A rubber cable connector, 16 mm in diameter, has to be held along the top of a 20 mm wide rail on an underwater vehicle, so that it neither rattles nor slides when its lead is tugged by hand. The rail has a 6 mm slot along its top for an M5 nut. From 14 mm behind the middle of the held length, a locking sleeve of 24 mm diameter surrounds it and must turn freely above the rail. The connector's 6 mm lead leaves forward. Four holders a year are needed, and they must stand fresh and salt water.

Only four a year, in a shape with an eye and a foot at right angles: printed PA12 makes that in one piece without a mould, and salt water does not corrode it.

The eye is bored 15.2 mm, so the 16 mm rubber body is squeezed by 0.8 mm on its diameter and holds itself. The ring round it is 2.9 mm thick and 10 mm long, short enough to stay off the locking sleeve.

The eye's centre stands 13 mm above the rail. The sleeve's radius is 12 mm, which leaves 1 mm to turn it. A solid web 18 mm wide joins eye and foot, just inside the rail's edges.

The foot reaches forward, away from the sleeve, 4.5 mm thick, with one 5.5 mm hole 13 mm from the eye's middle. A low M5 button head there ends about 7 mm up, and the lead passes over it.

The model, in CadQuery:

```python
"""Connector clip. Its eye squeezes the connector's rubber body."""

import cadquery as cq

BAR = 20
INLINE_LIFT = 13
INLINE_D = 16
CLIP_SCREW = 13
CLIP_BORE = 15.2
CLEAR = {3: 3.4, 4: 4.5, 5: 5.5, 6: 6.6}

CLIP_L, CLIP_BASE = 10, 4.5

eye = (
    cq.Workplane("XZ", origin=(0, 0, INLINE_LIFT))
    .circle(INLINE_D / 2 + 2.5)
    .extrude(CLIP_L / 2, both=True)
    .union(cq.Workplane().box(BAR - 2, CLIP_L, INLINE_LIFT, centered=(True, True, False)))
    .cut(
        cq.Workplane("XZ", origin=(0, 0, INLINE_LIFT))
        .circle(CLIP_BORE / 2)
        .extrude(CLIP_L, both=True)
    )
)

foot = (
    cq.Workplane(origin=(0, -CLIP_SCREW - 7, 0))
    .box(BAR - 2, CLIP_SCREW + 7, CLIP_BASE, centered=(True, False, False))
    .edges("|Z and <Y")
    .fillet(5)
    .faces(">Z")
    .workplane(origin=(0, -CLIP_SCREW, 0))
    .hole(CLEAR[5])
)

result = eye.union(foot)
```
